Needed: the moving part of a 5.2 bar relief valve for CO2, which the user can also lift by hand. Heights are from the top of its O-ring when closed; up is outward.

- The O-ring, 3 x 1.5 mm, rests on a conical seat. Below is a 5 mm inlet bore, whose edge is at -1.2 mm. The ring must stay on the part when gas rushes past.
- The chamber above is 9 mm wide.
- A spring, 7.2 mm outside and 5.6 mm inside, presses the part down. It needs a fitted length of 12.3 mm under a plug.
- The plug's inner face is at 13.5 mm and its outer face at 21.5 mm. It has a 4 mm bore, which guides the part.
- Lift must end after 3 mm, against the plug.
- Outside, a split ring of 0.8 mm wire, two turns thick, is hooked in and pulled with up to 30 N.

The part is guided, sealed and pulled along one axis, so it is turned from brass bar in one piece. Nickel plating protects the end that shows.

From below: a 3.8 mm bead and a 3.05 mm neck hold the O-ring, so the gas can't strip it off. The bead fits inside the 5 mm inlet with room for gas round it.

The head is 7.2 mm wide, as wide as the spring, and 1.2 mm thick, which leaves the spring its 12.3 mm.

Above it, a 5 mm waist keeps the spring straight. It ends at 10.5 mm in a shoulder that can't enter the plug's 4 mm bore, so the lift stops after 3 mm. From there on the stem is 3.9 mm and slides in the plug.

The cross hole is 2.2 mm, for a ring 1.6 mm thick, and sits 3 mm outside the plug. At 30 N the metal beside it carries about 8 MPa.

The part in CadQuery (millimetres):

```python
"""Relief stem. z = 0 under its head; the bead keeps the O-ring on the neck.
RELIEF_L, LIFTER_Z and EYE_Z count from the housing's shoulder, 2.5 mm below that."""

import cadquery as cq

BREAK = 0.3
RELIEF_L = 24
LIFTER_Z, LIFTER_BEAD, LIFTER_NECK = 2.5, (3.8, 0.7), (3.05, 1.5)  # under its head; the O-ring seals on the cone round the inlet, 5.6 across
LIFTER_HEAD, LIFTER_WAIST, LIFTER_D, LIFT = (7.2, 1.2), 5, 3.9, 3  # the screwed plug stops the lift, so each turn that it is set deeper takes a pitch of it
CAP_L = 8
EYE_D = 2.2
EYE_Z = 27
EYE_END = 2


def turned(*outline):
    """A solid about Z from (diameter, z) corners, closed along the axis."""
    corners = [(0, outline[0][1]), *outline, (0, outline[-1][1])]
    return (
        cq.Workplane("XZ")
        .polyline([(d / 2, z) for d, z in corners])
        .close()
        .revolve(360, (0, 0), (0, 1))
    )


(head_d, head_l), (neck_d, neck_l), (bead_d, bead_l) = LIFTER_HEAD, LIFTER_NECK, LIFTER_BEAD
stop, eye, tip = RELIEF_L - CAP_L - LIFT - LIFTER_Z, EYE_Z - LIFTER_Z, -neck_l - bead_l
stem = turned((bead_d - 2 * BREAK, tip), (bead_d, tip + BREAK), (bead_d, -neck_l), (neck_d, -neck_l), (neck_d, 0), (head_d, 0), (head_d, head_l),
              (LIFTER_WAIST, head_l), (LIFTER_WAIST, stop), (LIFTER_D, stop), (LIFTER_D, eye + EYE_END - BREAK), (LIFTER_D - 2 * BREAK, eye + EYE_END))
stem = stem.cut(cq.Workplane("YZ", origin=(0, 0, eye)).circle(EYE_D / 2).extrude(LIFTER_D, both=True))

result = stem
```
